The jaw presses a glass cell, 12.5 mm square, against a fixed wall. A spring closes it; a cam shaft pulls it open, far enough for the cell to drop in with 0.5 mm to spare.

Datum: the pivot axis, jaw upright on the cell, in mm.
- Pivot: a 6 mm pin, fixed in the jaw.
- Cell: near face 11.1 in front, foot 5.5 up. The beam, 6 across, passes 20.5 up.
- Floor under the cell: ends 6.8 in front. A 2.5 mm pin stands on it behind the cell's foot, 9.4 in front, its top 9.5 up.
- Slot in the holder: 16.4 wide, top 41 up, rear end 5.7 behind.
- Cam: 7 across, 31 up, over the pivot. Open, its round faces rearward; locked, a flat 1.25 from its centre does, and the cam must then let go.
- Spring tongue, 11 wide, pushes forward 26.5 up, with about 8 N open. Its plate lies 3 behind the pivot, with a crossbar from 4.3 to 9 up.
- A 2.5 mm stop pin: 1.9 in front, 36 up.

Spills and ethanol reach it. 1,000 a year.

A spring that closes and a cam that only opens means the glass never feels the cam. So the jaw is a flat plate with a hook that reaches over the cam and hangs down behind it.

The hook's face lies 1.72 mm behind the cam's centre. The 3.5 mm round draws it back 1.78 mm, which tilts the jaw 3.3°. On the flat it has 0.47 mm of air, so the whole spring force goes to the cell.

The face starts 11 mm above the pivot; below that it is set back 5 mm, so that it presses the cell's middle and not its foot. There the open jaw leaves 0.6 mm. The plate is 5.3 mm thick and 16 mm wide, with a 7 mm hole for the beam. A shallow slot marks the face near its top.

Its profile is constant across the width, so it is milled from the side in 6061, with R 3.1 inside corners for a 6 mm cutter. It is anodised black against reflections.

The part in OpenSCAD (millimetres):

```openscad
// Jaw.

$fn = 96;

beam_z = 86;
dowel_press = 0.01;  // dowel holes are reamed so much under size
base_z = 38;
base_t = 11;
land_h = 0.5;
foot_z = base_z + base_t + land_h;
foot_t = 5;
body_z = foot_z + foot_t;
body_x = [-7.5, 26.7];
body_h = 52;
beam_h = beam_z - body_z;
pocket_x = -2.6;
shaft_x = 21;
shaft_d = 6;
pivot_h = 11;
cam_h = 42;
jaw_w = 16;
jaw_t = 5.3;
jaw_tilt = 3.3;
jaw_boss = 4.7;
jaw_hole = 7;
jaw_nick = [5, 7, 3];  // below the top, long, wide
jaw_knee = [-6.1, 11];  // set back below here, so that it presses the cuvette's middle
cam_d = 7;
cam_rise = cam_h - pivot_h;
jaw_face = pocket_x + 12.5 - shaft_x;
hook_x = cam_d / 2 - cam_rise * sin(jaw_tilt);
eps = 0.01;

function xy(c) = [c[0], c[1]];
function unit(v) = v / norm(v);

// The arc of radius r that rounds corner p between its neighbours a and b.
function arc(a, p, b, r) =
    let (
        u = unit(a - p),
        v = unit(b - p),
        half = acos(u * v) / 2,
        centre = p + unit(u + v) * r / sin(half),
        start = p + u * r / tan(half) - centre,
        from = atan2(start[1], start[0]),
        sweep = (180 - 2 * half) * sign(cross(-u, v)),
        steps = max(2, ceil($fn * abs(sweep) / 360))
    )
    [for (i = [0 : steps]) centre + r * [cos(from + sweep * i / steps), sin(from + sweep * i / steps)]];

// A polygon through [x, y] or [x, y, radius].
module outline(corners) {
    n = len(corners);
    polygon([
        for (i = [0 : n - 1])
            let (c = corners[i])
            each len(c) < 3
                ? [c]
                : arc(xy(corners[(i + n - 1) % n]), xy(c), xy(corners[(i + 1) % n]), c[2])
    ]);
}

// About its pivot, face upright. The cam pulls on the hook at the top; the spring presses behind the face.
function jaw_corners() =
    let (
        top = body_h - pivot_h,
        back = jaw_face + jaw_t,
        lip = body_x[1] - shaft_x,
        x = jaw_knee[0],
        y = jaw_knee[1]
    )
    [
        [x, -jaw_boss],
        [jaw_boss, -jaw_boss, jaw_boss - 0.2],
        [jaw_boss, jaw_boss, jaw_boss - 0.2],
        [x + 4, jaw_boss, 3.1],
        [back, y + 5, 3.1],
        [back, cam_rise + 7.5, 3.1],
        [hook_x, cam_rise + 7.5, 3.1],
        [hook_x, cam_rise - 4],
        [hook_x + 2.2, cam_rise - 4],
        [hook_x + 2.2, top - 4.5, 3.1],
        [lip, top - 1.5],
        [lip, top],
        [jaw_face, top],
        [jaw_face, y],
        [x, y, 3.1]
    ];

// Puts children on the face: x up the jaw, y across it, z into it.
module on_face() {
    translate([jaw_face, 0, 0]) rotate([90, 0, 90]) children();
}

difference() {
    linear_extrude(jaw_w, center = true)
        difference() {
            outline(jaw_corners());
            circle(d = shaft_d - dowel_press);
        }

    on_face() {
        translate([beam_h - pivot_h, 0, -eps])
            cylinder(d = jaw_hole, h = jaw_t + 2 * eps);

        translate([body_h - pivot_h - jaw_nick[0], 0, -eps])
            linear_extrude(1 + eps)
                hull()
                    for (s = [-1, 1])
                        translate([0, s * (jaw_nick[1] - jaw_nick[2]) / 2])
                            circle(d = jaw_nick[2]);
    }
}
```
